- A trim ring that holds the cover on a mower's drive wheel, pushed on by hand and kept there without tools.
- Heights are from the outer face of the wheel's web, positive outward.
- The cover offers a flat shoulder at 8.5 mm, out to 96 mm radius; inside 93.3 mm its face rises. Its flank widens to 96.2 mm at the web.
- The wheel's recess is 99.2 mm in radius at its tightest, and its rim, with the tread on it, ends at 11 mm.
- The web is 3 mm thick, with five windows at 36° and every 72° on. Each is 9 mm wide and runs from 96.0 to 99.1 mm radius.
- Exposed to sun, mud and knocks; coloured without paint.
- Two per mower, 40,000 a year.

ASA suits this ring: it holds a bright colour outdoors and is elastic enough to snap. It is injection moulded in one piece.

The band runs from 93.6 to about 98.9 mm radius and is about 2.6 mm high at its crest, so it bears on the cover's shoulder and ends almost flush with the wheel's rim.

Five hooks reach down through the windows. Each is about 1.65 mm thick at its root and bends over 11.5 mm. Its barb catches 0.6 mm of web, so the strain on the way in is 1.5 × 1.65 × 0.6 / 11.5² = 1.1%, which ASA takes. The cover's flank leaves about 1.2 mm behind the hook for that bend.

The barb's upper face sits 0.05 mm under the web, so the ring hardly rattles. The hooks are 8 mm wide at the top and their flanks lean 3.5°, because the mould's halves shut against each other there.

The part in build123d (millimetres):

```python
"""Wheel ring. It snaps through the wheel and holds the cover down.
Drawn about the wheel's axis, z, which points outward; the outer face of the wheel's web is at z = 238."""

import math
from build123d import *

def tan(degrees):
    return math.tan(math.radians(degrees))


def shifted(points, by):
    """An anticlockwise outline of (x, y, corner radius), moved outward."""
    out = []
    for a, p, b in zip([points[-1], *points], points, [*points[1:], points[0]]):
        u, v = Vector(p[0] - a[0], p[1] - a[1]).normalized(), Vector(b[0] - p[0], b[1] - p[1]).normalized()
        step = Vector(u.Y + v.Y, -u.X - v.X) * (by / (1 + u.dot(v)))
        radius = p[2] if len(p) > 2 else 0
        out.append((p[0] + step.X, p[1] + step.Y, max(radius + math.copysign(1, u.cross(v).Z) * by, 0.3) if radius else 0))
    return out


def outline(points, by=0.0, z=0.0):
    """The closed wire through (x, y, corner radius), moved outward by some millimetres, at a height."""
    turn = sum(a[0] * b[1] - b[0] * a[1] for a, b in zip(points, [*points[1:], points[0]]))
    points = shifted(points if turn > 0 else points[::-1], by)
    corners = []
    for a, p, b in zip([points[-1], *points], points, [*points[1:], points[0]]):
        here = Vector(p[0], p[1], z)
        u, v = (Vector(q[0] - p[0], q[1] - p[1]).normalized() for q in (a, b))
        half = math.radians(u.get_angle(v) / 2)
        back = p[2] / math.tan(half)
        corners.append((here + u * back, here + (u + v).normalized() * (p[2] / math.sin(half) - p[2]), here + v * back) if p[2] else (here, None, here))
    edges = []
    for (start, middle, end), following in zip(corners, [*corners[1:], corners[0]]):
        edges += [Edge.make_three_point_arc(start, middle, end)] if middle is not None else []
        edges += [Edge.make_line(end, following[0])] if (following[0] - end).length > 1e-6 else []
    return Wire(edges)


def prism(points, z0, z1, draft=0.0, by=0.0):
    """An outline drawn from z0 to z1; it narrows toward z1 by the draft, in degrees."""
    if not draft:
        return Solid.extrude(Face(outline(points, by, z0)), (0, 0, z1 - z0))
    return Solid.make_loft([outline(points, by, z0), outline(points, by - abs(z1 - z0) * tan(draft), z1)], ruled=True)


def oblong(x0, x1, y0, y1, r=0):
    return [(x0, y0, r), (x1, y0, r), (x1, y1, r), (x0, y1, r)]


def block(x0, x1, y0, y1, z0, z1, draft=0.0, r=0):
    return prism(oblong(min(x0, x1), max(x0, x1), min(y0, y1), max(y0, y1), r), z0, z1, draft)


def lathe(points):
    """A half section of (radius, z, corner radius), turned about z."""
    return Solid.revolve(Face(outline(points)).transform_shape(Plane.XZ.reverse_transform), 360, Axis.Z)


def spun(shape, degrees):
    return shape.rotate(Axis.Z, degrees)


SHUT_DRAFT = 3.5
WHEEL_OUT = 249
WEB_IN = 235
RING_IN, RING_OUT, RING_LOW = 93.6, 99, 246.5
PETALS = 5
HOOKS, HOOK_W = [36 + 72 * k for k in range(PETALS)], 8

hook = lathe([(97.2, RING_LOW + 0.5), (97.5, WEB_IN - 3.5), (98.7, WEB_IN - 3.5), (RING_OUT + 0.7, WEB_IN - 0.7), (RING_OUT + 0.7, WEB_IN - 0.05), (RING_OUT - 0.02, WEB_IN - 0.05), (RING_OUT - 0.15, RING_LOW), (RING_OUT - 0.4, RING_LOW + 0.5)])
with BuildPart() as p:
    add(lathe([(RING_IN, RING_LOW), (RING_IN + 0.1, 248.2), (RING_OUT - 0.25, WHEEL_OUT + 0.3, 1), (RING_OUT - 0.15, RING_LOW)]))
    add([hook & spun(block(90, 110, -HOOK_W / 2, HOOK_W / 2, RING_LOW + 1, 230, SHUT_DRAFT), a) for a in HOOKS])

result = p.part
```
